Hold a robot's forearm roll drive behind the forearm's bearings, and house the coiled ribbon that feeds the wrist. Datum: roll axis, x rearward from the bearing housing's rear face; y right, z up.

- Housing: 37.02 bore, open 1.5 mm deep to a bearing ring; M3 threads at y 23, z ±6. From y 26.5 outward it reaches back beside the mount, to x 30.5.
- Gearhead: 36 mm across, 18 mm pilot 2 high, four M3 on a 26 circle at 45°.
- Its shaft enters a turning neck, 13 mm across, that ends at x 11.
- A turning disc of radius 17.2, 1 mm thick, ends at x 4.5. At J4's zero a notch on its +y side, 4.5 wide and down to radius 14.5, lets a stop pin by as the mount goes on. The disc's tab sweeps radius 17.2 at x 0–4.5 and must meet a 2.5 mm pin on the +y side, just past ±160°.
- Sensor 3×6 at x 2.5, 45° from +y, tip at radius 17.5.
- Ribbon 5 wide, two turns behind the disc; its 10 mm plug leaves on the −y side.
- Cover bore: radius 21.7, open on the +y side.

Torque 2.4 N m. 200 a year.

The gearhead's shaft is keyed into a neck that has its own bearings, so the two must line up. I mill the mount from 6061-T6 and centre it in the bearings' bore with a 36.97 mm spigot. The spigot ends 0.05 mm short of the ring, so it doesn't load it.

The body is a cup, 40 mm outside and 35 mm inside, which clears the turning disc by 0.3 mm. Behind the disc, 6 mm remain for the 5 mm ribbon. A window 12 mm wide lets the plug out. The 3 mm floor pilots the gearhead, whose countersunk screws lie flush so that the ribbon can't catch.

One ear, 5 mm thick, takes both M3 screws. At 23 mm from the axis they hold 2.4 / 0.023 = 104 N. The stop pin is pressed through this ear, between the screws, and shows 2.5 mm inside the cup. The sensor has a radial hole.

The model, in FreeCAD:

```python
"""Roll mount. A cup that centres the roll drive in the bearings' bore, and holds the coil of the wrist's ribbon.
Here x = 0 is the elbow's axis, 9.5 mm behind the housing's rear face: add 9.5 to get the brief's x."""

import math
import FreeCAD as App
import Part
from FreeCAD import Vector


def polar(r, angle, centre=(0, 0)):
    return (centre[0] + r * math.cos(math.radians(angle)), centre[1] + r * math.sin(math.radians(angle)))


def ring(count, d, start=0, centre=(0, 0)):
    return [polar(d / 2, start + 360 * k / count, centre) for k in range(count)]


M3_CLEAR, M3_HEAD = 3.4, 6.7  # head: of the countersunk screw
EDGE = 0.4  # lead-in on seats, pilots and turned edges
PILOT_PLAY = 0.05
PIN_PRESS = 0.02
BOND_PLAY = 0.02
SMALL_STOP_D = 2.5
SHORT_SENSOR_L = 6
BOND_HOLE = 3.1
B6805_WIDTH, B6805_SEAT = 7, 37 + BOND_PLAY
ROLL_HEAD_PILOT, ROLL_HEAD_CIRCLE, ROLL_HEAD_SCREW_COUNT = 18, 26, 4
PLUG_WAY = 12
BLOCK_REAR = -9.5
BLOCK_Y = 26.5
ROLL_FRONT_BEARING = -30
ROLL_BEARING_GAP = 5
CASSETTE_BORE = 35
ROLL_REAR_BEARING = ROLL_FRONT_BEARING + B6805_WIDTH + ROLL_BEARING_GAP
ROLL_SEAT_END = ROLL_REAR_BEARING + B6805_WIDTH
MOUNT_X, MOUNT_T, MOUNT_R, MOUNT_EAR_T, MOUNT_EAR_W, MOUNT_SCREWS = 1, 3, 20, 5, 19, [(23, 6), (23, -6)]
ROLL_STOP_X = -7.5
ROLL_STOP_L = 10
ROLL_HOME_X = -7
ROLL_HOME_AT = 45
X = Vector(1, 0, 0)


def cone(point, way, top, bottom):
    """Narrows from top to bottom along way, at 45 degrees."""
    return Part.makeCone(top / 2, bottom / 2, (top - bottom) / 2, point, way)


def countersink(point, way, depth):
    return [Part.makeCylinder(M3_CLEAR / 2, depth, point, way), cone(point, way, M3_HEAD, M3_CLEAR)]


def seat(point, way, d, depth):
    """A bore that fits, with its lead-in."""
    return [Part.makeCylinder(d / 2, depth, point, way), cone(point, way, d + 2 * EDGE, d)]


ROLL_HEAD_SCREWS = ring(ROLL_HEAD_SCREW_COUNT, ROLL_HEAD_CIRCLE, 45)
MOUNT_EAR_X = BLOCK_REAR + MOUNT_EAR_T
MOUNT_EAR_Y = BLOCK_Y - 0.5
ROLL_STOP = Vector(ROLL_STOP_X, MOUNT_EAR_Y, 0)
ROLL_HOME = Vector(ROLL_HOME_X, *polar(MOUNT_R + 1, ROLL_HOME_AT))

rear = MOUNT_X + MOUNT_T
mount = Part.makeCylinder(MOUNT_R, rear - BLOCK_REAR, Vector(BLOCK_REAR, 0, 0), X)
ear = Part.makeBox(MOUNT_EAR_T, MOUNT_EAR_Y, MOUNT_EAR_W, Vector(BLOCK_REAR, 0, -MOUNT_EAR_W / 2))
mount = mount.fuse(ear).removeSplitter()
corners = [e for e in mount.Edges
           if abs(e.Length - MOUNT_EAR_T) < 1e-4 and 0 < e.CenterOfMass.y < MOUNT_R]
mount = mount.makeFillet(4.2, corners)
pilot = Part.makeCylinder((B6805_SEAT - PILOT_PLAY) / 2, BLOCK_REAR - ROLL_SEAT_END - PILOT_PLAY,
                          Vector(BLOCK_REAR, 0, 0), -X)
mount = mount.fuse(pilot).removeSplitter()

cuts = [Part.makeCylinder(CASSETTE_BORE / 2, MOUNT_X - ROLL_SEAT_END, Vector(ROLL_SEAT_END, 0, 0), X)]

# the ribbon's way out
slot = Part.makeBox(rear - MOUNT_EAR_X, 8, PLUG_WAY, Vector(MOUNT_EAR_X, -MOUNT_R - 4, -PLUG_WAY / 2))
slot = slot.makeFillet(2.2, [e for e in slot.Edges if abs(e.Length - (rear - MOUNT_EAR_X)) < 1e-4])
cuts.append(slot)

cuts += seat(Vector(rear, 0, 0), -X, ROLL_HEAD_PILOT + PILOT_PLAY, MOUNT_T)
for y, z in ROLL_HEAD_SCREWS:
    cuts += countersink(Vector(MOUNT_X, y, z), X, MOUNT_T)
for y, z in MOUNT_SCREWS:
    cuts.append(Part.makeCylinder(M3_CLEAR / 2, MOUNT_EAR_T, Vector(BLOCK_REAR, y, z), X))
cuts.append(Part.makeCylinder((SMALL_STOP_D - PIN_PRESS) / 2, ROLL_STOP_L, ROLL_STOP, Vector(0, -1, 0)))
inward = Vector(0, *polar(-1, ROLL_HOME_AT))
cuts.append(Part.makeCylinder(BOND_HOLE / 2, SHORT_SENSOR_L, ROLL_HOME, inward))

for tool in cuts:
    mount = mount.cut(tool)

result = mount
Part.show(result)
```
